The control electronics of a desktop robot sit on one plate, which is assembled apart and then fixed to a wooden base board.

- Controller board, 68.6 × 53.3 mm. From its lower left corner the M3 holes are at (14, 2.5), (66.1, 35.5), (15.3, 50.7) and (66.1, 7.6).
- Its USB socket stands 6.3 mm out over the left edge and must stay free for the plug.
- Breadboard, 83 × 55 mm, with an adhesive back, beside the controller's long side.
- The controller stands on 2 mm spacers.
- The base board below is flat and can be drilled to suit; nothing may stand out under the plate.
- Loads: plugging and unplugging by hand.
- Indoors, dry; 20 a year; cheap.

Both boards in line need 83 mm by about 109 mm, so the plate is 84 × 112 mm with 3 mm corners. It is flat and carries next to nothing. 4 mm plywood, laser-cut, does that without tooling, insulates, and is thick enough to sink a screw head. The laser leaves the four holes straight; a 90° bit in a hand drill then countersinks them to 6.3 mm across, two from above and two from below.

The controller's corner lies at (0.5, 3), so its USB socket hangs over the plate's edge. The breadboard fills the other end, 0.7 mm from the controller.

Two of the four holes, roughly on a diagonal, hold the controller. Their screws come from below and are countersunk there, so the plate lies flat on the base board.

The controller is 15 mm shorter than the plate is wide. That free strip takes two countersunk holes at x = 74 for the wood screws, which can be reached with the electronics in place.

The model, in FreeCAD:

```python
"""Carrier."""

import FreeCAD as App
import Part
from FreeCAD import Vector

CLEAR = 3.4
HEAD_D = 5.6
HEAD_LAND = 0.35
SINK_R = HEAD_D / 2 + HEAD_LAND
LEAD_IN = 0.4
CARRIER_L, CARRIER_W, CARRIER_T, CARRIER_R = 84, 112, 4, 3
CARRIER_SCREWS = [(74, 12), (74, 44)]
UNO_AT = (0.5, 3)
UNO_HOLES = [(14, 2.5), (66.1, 35.5)]
UNO_SCREWS = [(UNO_AT[0] + x, UNO_AT[1] + y) for x, y in UNO_HOLES]
UP = Vector(0, 0, 1)
DOWN = Vector(0, 0, -1)


def bore(body, place, direction, d, depth, mouth=LEAD_IN):
    """A hole with a chamfered mouth."""
    body = body.cut(Part.makeCylinder(d / 2, depth, place, direction))
    return body.cut(Part.makeCone(d / 2 + mouth, d / 2, mouth, place, direction))


def sunk(body, place, direction, d, depth):
    """A hole that takes a countersunk M3 head flush."""
    return bore(body, place, direction, d, depth, SINK_R - d / 2)


carrier = Part.makeBox(CARRIER_L, CARRIER_W, CARRIER_T)
corners = [e for e in carrier.Edges if e.BoundBox.ZLength > CARRIER_T / 2]
carrier = carrier.makeFillet(CARRIER_R, corners)
for x, y in CARRIER_SCREWS:
    carrier = sunk(carrier, Vector(x, y, CARRIER_T), DOWN, CLEAR, CARRIER_T)
for x, y in UNO_SCREWS:  # sunk from below
    carrier = sunk(carrier, Vector(x, y, 0), UP, CLEAR, CARRIER_T)

result = carrier.removeSplitter()
Part.show(result)
```
